- Inner half of a toy robot's track-shaped side housing. It carries the drive wheel and closes the gearbox.
- Datum, mm: x from the robot's centreplane, y from the axle, z from the floor.
- Outer half: meets it at x 48. Shared outline: a band round circles at (y, z) (±29.3, 15.5) R12.3 and (±16.7, 28.6) R7.1, with 40 track ribs. Its 5 mm screw bosses end there, on the lower centres.
- Gearbox: open case, 1.3 wall, rim at x 39, from z 2.8 to 33.8 and up to 39 long; 2.3 screws at (14.6, 12) and (−14.3, 28.6).
- Turning 2 mm axle, greased, at (0, 12); gear 14.1 across, ending at x 38.8; wheel 24 × 6 centred on x 48, hub face at x 44.3.
- Fixed 2 mm pins: gears at (1.4, 21.3) and (−8.3, 15.5), ending at x 41, gear faces at x 34.7 and 38.2; 10 × 3 rollers at (±31, 6.2), pins ending at x 42.
- Gear force 7 N. Indoors; 400,000 a year.

One piece has to be housing, bearing and gearbox lid, and at 400,000 a year that means a moulding. ABS is stiff enough for 7 N.

Everything is drawn along x, the direction of axle, pins and ribs. The side wall lies at x 39, sunk inside a rim that reaches x 34.5. A boss carries the axle in a 2.15 mm bore from x 44.15 through the wall, a bearing of about 5 mm that leaves the hub 0.15 of play. The fixed pins get 2.05 mm seats, and the gear pins' bosses reach to 0.15 from the gears.

A ridge 1 mm high fits inside the case's wall with 0.1 to spare and locates it. Below z 8 the rim is cut away over 37.8 mm, so that the case can pass. The cut takes the ridge there too: what is left holds the case along y and keeps it from sinking, and the gear pins, seated in both pieces, keep it from rising.

At each of the two screws that join the pod's halves, a tube reaches 1 mm past the seam and takes the other half's boss, which lines up the halves. The notches for wheel and rollers lean 3 degrees, because the mould's halves close on each other there.

The model, in CadQuery:

```python
"""Pod inner."""

import math
import cadquery as cq

X = cq.Vector(1, 0, 0)
SIDES = 1, -1  # toward +y, toward -y
WALL = 1.6
DRAFT = 0.6
SHUT_OFF = 3  # lean of a notch's edges, along which the mould's halves close on each other
CORNER_R, ROOT_FILLET = WALL / 2, WALL / 4  # between walls, and at the foot of a rim
LEAD_IN = 0.3
CLEAR_D = 2.6
BOSS_D = 5
TUBE_D = 7.4
COUNTERBORE_D = 4.9
TUBE_FLOOR, SPIGOT = 2, 1
POD_IN = 34.5
POD_SEAM = 48
POD_INNER_FACE = 39
IDLER_Y, IDLER_Z, BAND_R = 29.3, 15.5, 12.3
CARRIER_Y, CARRIER_Z, CARRIER_R = 16.7, 28.6, 7.1
RIBS, RIB_H, RIB_FOOT, RIB_TOP = 40, 0.9, 2.0, 1.4
HUB_RELIEF_D, HUB_RELIEF_H = 19, 1.8
SPOKES, SLOT_R = 5, 6.2
ROLLER_Y, ROLLER_D, ROLLER_W = 31, 10, 3
ROLLER_LIFT = 1.2  # the tyres keep the floor while one pair of rollers stands on an edge of twice this
ROLLER_Z = ROLLER_D / 2 + ROLLER_LIFT
MODULE = 0.5
PINION_T = 9
WHEEL_T = 36
OUTPUT_T = 27
TYRE_D = 24
HUB_L = 7.4
WHEEL_SLOT = 21
GEAR_PIN_L = 14
GEAR_PIN_X = 27
PIN_SEAT_D = 2.05
PIN_BOSS_D = 4.4
RUNNING_D = 2.15
COMPOUND_L = 5.8
END_PLAY = 0.15
FIRST_X = 28.9
SECOND_X = 32.4
STAGE_ANGLES = 157, 31, 139  # from the axle to the second gear, on to the first, on to the motor


def step(start, length, angle):
    return start[0] + length * math.cos(math.radians(angle)), start[1] + length * math.sin(math.radians(angle))


AXLE = 0, TYRE_D / 2
SECOND = step(AXLE, MODULE * (OUTPUT_T + PINION_T) / 2, STAGE_ANGLES[0])
FIRST = step(SECOND, MODULE * (WHEEL_T + PINION_T) / 2, STAGE_ANGLES[1])
CASE_WALL = 1.3
CASE_GAP = 37.8
CASE_CORNERS = [(13.5, 8.8, 6), (14.5, 28.8, 5), (-14.5, 28.8, 5), (-13.5, 8.8, 6)]  # y, z, radius
CASE_SCREWS = [(14.6, 12), (-14.3, 28.6)]


def group(solids):
    return cq.Workplane("XY").newObject(solids)


def peg(at, way, d, length, draft=DRAFT):
    """A round pin that narrows along its way, or widens if the draft is negative."""
    if not draft:
        return cq.Solid.makeCylinder(d / 2, length, cq.Vector(at), way)
    return cq.Solid.makeCone(d / 2, d / 2 - length * math.tan(math.radians(draft)), length, cq.Vector(at), way)


def turned(profile, at, way):
    """A solid of revolution from (radius, height) corners, its axis along x."""
    solid = cq.Workplane("XZ").polyline(profile).close().revolve(360, (0, 0), (0, 1)).val()
    return solid.moved(cq.Location(cq.Plane(at, (0, 1, 0), way)))


def bore(at, way, d, depth, true_at=None):
    """A blind hole with a lead-in. A deep one has draft, and is of size d at the depth true_at."""
    r = lambda h: d / 2 + (0 if true_at is None else (true_at - h) * math.tan(math.radians(DRAFT)))
    return turned([(0, -0.01), (r(0) + LEAD_IN, -0.01), (r(LEAD_IN), LEAD_IN), (r(depth), depth), (0, depth)], at, way)


def tube(at, way, length):
    """Takes the boss that ends at `at`; the screw is driven along `way`."""
    return peg(at + way * SPIGOT, way * -1, TUBE_D, length, -DRAFT)


def counterbore(at, way, length):
    return peg(at - way * TUBE_FLOOR, way * -1, COUNTERBORE_D, length, -DRAFT)


def tube_holes(at, way, length):
    r = BOSS_D / 2 + 0.1
    seat = [(0, -TUBE_FLOOR - 1), (CLEAR_D / 2, -TUBE_FLOOR - 1), (CLEAR_D / 2, 0), (r, 0), (r, SPIGOT - LEAD_IN), (r + LEAD_IN, SPIGOT + 0.01), (0, SPIGOT + 0.01)]
    return [counterbore(at, way, length), turned(seat, at, way)]


def band_normals(circles):
    """The outward angle of each straight of a band round circles."""
    pairs = zip(circles, circles[1:] + circles[:1])
    return [math.degrees(math.atan2(b[1] - a[1], b[0] - a[0]) - math.acos((a[2] - b[2]) / math.dist(a[:2], b[:2]))) for a, b in pairs]


def hull(x, circles, grow=0):
    """The outline at x of a band round circles (y, z, radius), given anticlockwise."""
    normals = band_normals(circles)
    first = circles[0]
    outline = cq.Workplane("YZ", origin=(x, 0, 0)).moveTo(*step(first, first[2] + grow, normals[-1]))
    for k, (a, b) in enumerate(zip(circles, circles[1:] + circles[:1])):
        start, end = normals[k - 1], normals[k]
        middle = start + (end - start) % 360 / 2
        outline = outline.threePointArc(step(a, a[2] + grow, middle), step(a, a[2] + grow, end))
        outline = outline.lineTo(*step(b, b[2] + grow, end))
    return outline.close()


def spoke_slots(hub, radius, width, span):
    slots = cq.Workplane("YZ", origin=(POD_INNER_FACE, *hub))
    inner, outer = radius - width / 2, radius + width / 2
    for k in range(SPOKES):
        middle = 90 + k * 360 / SPOKES
        start, end = middle - span / 2, middle + span / 2
        slots = (
            slots.moveTo(*step((0, 0), outer, start))
            .threePointArc(step((0, 0), outer, middle), step((0, 0), outer, end))
            .threePointArc(step(step((0, 0), radius, end), width / 2, end + 90), step((0, 0), inner, end))
            .threePointArc(step((0, 0), inner, middle), step((0, 0), inner, start))
            .threePointArc(step(step((0, 0), radius, start), width / 2, start - 90), step((0, 0), outer, start))
            .close()
        )
    return slots


BAND = [(IDLER_Y, IDLER_Z, BAND_R), (CARRIER_Y, CARRIER_Z, CARRIER_R), (-CARRIER_Y, CARRIER_Z, CARRIER_R), (-IDLER_Y, IDLER_Z, BAND_R)]
POD_SCREWS = [cq.Vector(POD_SEAM, s * IDLER_Y, IDLER_Z) for s in SIDES]


def band_solid(start, end, grow, taper):
    """Fills the band from one x to another, narrowing on the way."""
    shrink = abs(end - start) * math.tan(math.radians(taper))
    outlines = [hull(start, BAND, grow).val(), hull(end, BAND, grow - shrink).val()]
    return cq.Workplane(obj=cq.Solid.makeLoft(outlines, True))


def pod_shell(edge, face):
    """Half a band, from the seam to its edge, closed by a sunk side wall."""
    # Bearing of the axle and seats of the roller pins as (place, gap, bore, depth)
    seats = [(AXLE, HUB_L / 2, RUNNING_D, 6), *[((s * ROLLER_Y, ROLLER_Z), ROLLER_W / 2, PIN_SEAT_D, 4.5) for s in SIDES]]
    seats = [(cq.Vector(POD_SEAM - gap - END_PLAY, *place), d, depth) for place, gap, d, depth in seats]
    shell = (
        band_solid(POD_SEAM, edge, 0, DRAFT)
        .cut(band_solid(POD_SEAM, face + WALL, -WALL, DRAFT))
        .cut(band_solid(edge, face, -WALL, 1))
    )
    for x, radius in ((face + WALL, CORNER_R), (face, ROOT_FILLET)):
        shell = shell.edges().filter(lambda e: abs(e.Center().x - x) < 0.01).fillet(radius)
    shell = shell.union(group([peg(at, X * -1, PIN_BOSS_D, at.x - face - WALL / 2, -DRAFT) for at, _, _ in seats]))
    return shell.cut(group([bore(at, X * -1, d, depth, depth) for at, d, depth in seats]))


def track_ribs(edge):
    idler, carrier = BAND[:2]
    slope = band_normals(BAND)[0]
    # Half the track, from the middle of its bottom to the middle of its top
    track = (
        cq.Workplane("YZ", origin=(POD_SEAM, 0, 0))
        .moveTo(0, IDLER_Z - BAND_R)
        .lineTo(IDLER_Y, IDLER_Z - BAND_R)
        .threePointArc(step(idler, BAND_R, (slope - 90) / 2), step(idler, BAND_R, slope))
        .lineTo(*step(carrier, CARRIER_R, slope))
        .threePointArc(step(carrier, CARRIER_R, (slope + 90) / 2), (CARRIER_Y, CARRIER_Z + CARRIER_R))
        .lineTo(0, CARRIER_Z + CARRIER_R)
        .wire()
        .val()
    )
    rib = (
        cq.Workplane("XY")
        .polyline([(-RIB_FOOT / 2, 0.5), (-RIB_TOP / 2, -RIB_H), (RIB_TOP / 2, -RIB_H), (RIB_FOOT / 2, 0.5)])
        .close()
        .extrude(edge - POD_SEAM, taper=DRAFT)
        .val()
    )
    spots = [(k + 0.5) / (RIBS // 2) for k in range(RIBS // 2)]
    ribs = [rib.moved(cq.Location(cq.Plane(track.positionAt(t), track.tangentAt(t), X))) for t in spots]
    return ribs + [r.mirror("XZ") for r in ribs]


def wheel_openings():
    """For the tyre and the rollers. They narrow from the seam into both halves."""
    openings = [(0, WHEEL_SLOT, 5.5, HUB_L / 2), *[(s * ROLLER_Y, ROLLER_D + 1.2, ROLLER_Z + 2, ROLLER_W / 2 + END_PLAY) for s in SIDES]]
    return [
        cq.Workplane("YZ", origin=(POD_SEAM, y, high / 2)).rect(long, high).extrude(deep, both=True, taper=SHUT_OFF)
        for y, long, high, deep in openings
    ]


hubs = [(s * IDLER_Y, IDLER_Z) for s in SIDES]
pod = pod_shell(POD_IN, POD_INNER_FACE)
for hub in hubs:
    pod = pod.union(spoke_slots(hub, SLOT_R, 2.4, 30).moveTo(0, 0).circle(HUB_RELIEF_D / 2).extrude(-HUB_RELIEF_H))
pod = pod.union(group([peg((POD_INNER_FACE, *hub), X * -1, TUBE_D + 0.4, HUB_RELIEF_H + 0.7, 3) for hub in hubs]))
pod = pod.union(group([tube(at, X, POD_SEAM + SPIGOT - POD_INNER_FACE - WALL / 2) for at in POD_SCREWS]))
pod = pod.cut(group([hole for at in POD_SCREWS for hole in tube_holes(at, X, 12)]))

# The wall is the lid of the gear case: locating ridge, pin seats and screw holes
ridge = (
    hull(POD_INNER_FACE, CASE_CORNERS, -CASE_WALL - 0.1)
    .extrude(-1)
    .cut(hull(POD_INNER_FACE, CASE_CORNERS, -CASE_WALL - 1).extrude(-1))
    .cut(cq.Workplane("YZ", origin=(POD_INNER_FACE, *AXLE)).circle(MODULE * OUTPUT_T / 2 + 1.5).extrude(-1))
)
pod = pod.union(ridge)
seats = [cq.Vector(x + COMPOUND_L + END_PLAY, *place) for place, x in ((FIRST, FIRST_X), (SECOND, SECOND_X))]
end = GEAR_PIN_X + GEAR_PIN_L + 0.2
pod = pod.union(group([peg(at, X, PIN_BOSS_D - 0.7, POD_INNER_FACE - at.x, -DRAFT) for at in seats]))
pod = pod.union(group([peg((end + 1.1, at.y, at.z), X * -1, PIN_BOSS_D, end + 1 - POD_INNER_FACE, -DRAFT) for at in seats]))
pod = pod.cut(group([bore(at, X, PIN_SEAT_D, end - at.x, end - at.x) for at in seats]))
pod = pod.cut(group([peg((POD_INNER_FACE, y, z), X, CLEAR_D, WALL, 0) for y, z in CASE_SCREWS]))

pod = pod.union(group(track_ribs(POD_IN)))
for opening in wheel_openings():
    pod = pod.cut(opening)
pod = pod.cut(
    cq.Workplane("XY", origin=(POD_IN - 1, 0, 0)).box(POD_INNER_FACE - POD_IN + 1, CASE_GAP, 8, centered=(False, True, False))
)

result = pod
```
